- Wall of a small vessel in which an ultrasonic atomiser turns disinfectant into mist.
- Datum: the vessel's floor, z = 0, on its own upright axis.
- A floor disc closes it below and a lid with a flat gasket above, at z = 124 mm. Both are turned to suit this wall.
- Four 5 mm tie rods on a 69 mm radius pull lid and floor together, outside the wall.
- The atomiser's mounting flange is 112 mm long and must drop in from above.
- Liquid stands 70 mm deep.
- A 12 mm overflow elbow is cemented in at the back, centred at z = 94.
- Dilute peroxide; about 2 mbar of air pressure.
- 120 a year.

Standard PVC pressure pipe fits between the two limits, so nothing has to be moulded. With 125 mm outside and a 3.7 mm wall, its bore is 117.6 mm. The atomiser's flange passes with 2.8 mm at each end, and the tie rods clear the outside by 4 mm.

PVC withstands dilute peroxide and takes solvent cement, which seals both the floor and the overflow. This pipe is true on its outside only, so floor and lid should locate there and not in the bore.

The work is one square saw cut at 124 mm and one 12 mm hole. The hole's centre lies 24 mm over the normal level, so ripples don't spill, and its upper edge is still 24 mm under the rim.

CAD program (FreeCAD, mm):

```python
"""Chamber."""

import FreeCAD as App
import Part
from FreeCAD import Vector

SLOT_TOP = 214


def bore(shape, place, d, depth):
    """A hole from this place down its own -z."""
    # starts 1 mm above the place, clear of the surface
    tool = Part.makeCylinder(d / 2, depth + 1, Vector(0, 0, -depth))
    return shape.cut(tool.transformed(place.toMatrix()))


def facing(at, way):
    return App.Placement(at, App.Rotation(Vector(0, 0, 1), way))


BODY_T = 4
FLOOR = SLOT_TOP + BODY_T
DRIP_T = 2
DRIP_FLOOR = FLOOR + DRIP_T
CHAMBER_D, CHAMBER_WALL, CHAMBER_FLOOR, CHAMBER_TOP = 125, 3.7, DRIP_FLOOR + 17, 361  # PVC pipe to EN ISO 1452, which is true on its outside only
LIQUID_Z = CHAMBER_FLOOR + 70
OVERFLOW_Z, OVERFLOW_D = LIQUID_Z + 24, 12


def tube(outside, inside, length):
    return Part.makeCylinder(outside / 2, length).cut(Part.makeCylinder(inside / 2, length))


Y_WAY = Vector(0, 1, 0)
CHAMBER_BORE = CHAMBER_D - 2 * CHAMBER_WALL
OVERFLOW_HOLE = facing(Vector(0, CHAMBER_D / 2, OVERFLOW_Z - CHAMBER_FLOOR), Y_WAY)

part = tube(CHAMBER_D, CHAMBER_BORE, CHAMBER_TOP - CHAMBER_FLOOR)
part = bore(part, OVERFLOW_HOLE, OVERFLOW_D, CHAMBER_WALL + 1)

result = part
Part.show(result)
```
